- Holds a touchscreen's cover glass on the sloping outside face of a mower's ABS lid, and keeps rain out of the opening behind it.
- Glass: 132 x 64 mm, corner radius 10.
- Lid opening: 104 x 52 mm, corner radius 3, on the same centre.
- The screen's body, 96 x 44 mm, passes through the opening.
- Lid and glass change temperature by up to 40 K from the day of assembly. ABS grows about 0.07 mm more per metre and kelvin than glass.
- A finger presses with up to 50 N.
- One per mower, 3,000 a year.

One part can both hold and seal here: a closed frame of double-sided acrylic foam tape. It is cut between its liners on a steel-rule die, a cheap tool for a flat shape.

Thickness is the real choice. Over the glass's half length of 66 mm, 40 K moves the lid by 66 × 0.00007 × 40 = 0.18 mm against the glass. In 1 mm of foam that is a shear of 18 %, which soft foam takes; a thin hard glue line would load the glass instead.

The outside follows the glass. The window is 105 x 53 mm, so the tape stays 0.5 mm back from the lid's opening. That leaves bands 13.5 mm wide at the ends and 5.5 mm along the sides. The 50 N press spreads over about 2,800 mm², under 0.02 MPa.

The model, in FreeCAD:

```python
"""Screen tape."""

import FreeCAD as App
import Part
from FreeCAD import Vector

SCREEN = (132, 64, 2.5)
SCREEN_CORNER = 10
SCREEN_WINDOW = (104, 52)
SCREEN_TAPE_T = 1  # double-sided acrylic foam tape bonds and seals the cover glass, and lets the lid expand under it


def rounded_box(length, width, height, radius):
    box = Part.makeBox(length, width, height, Vector(-length / 2, -width / 2, 0))
    corners = [
        e for e in box.Edges
        if abs(e.Vertexes[0].Z - e.Vertexes[1].Z) > height / 2
    ]
    return box.makeFillet(radius, corners)


outer = rounded_box(SCREEN[0], SCREEN[1], SCREEN_TAPE_T, SCREEN_CORNER)
window = rounded_box(SCREEN_WINDOW[0] + 1, SCREEN_WINDOW[1] + 1, SCREEN_TAPE_T, 3)
tape = outer.cut(window)

result = tape
Part.show(result)
```
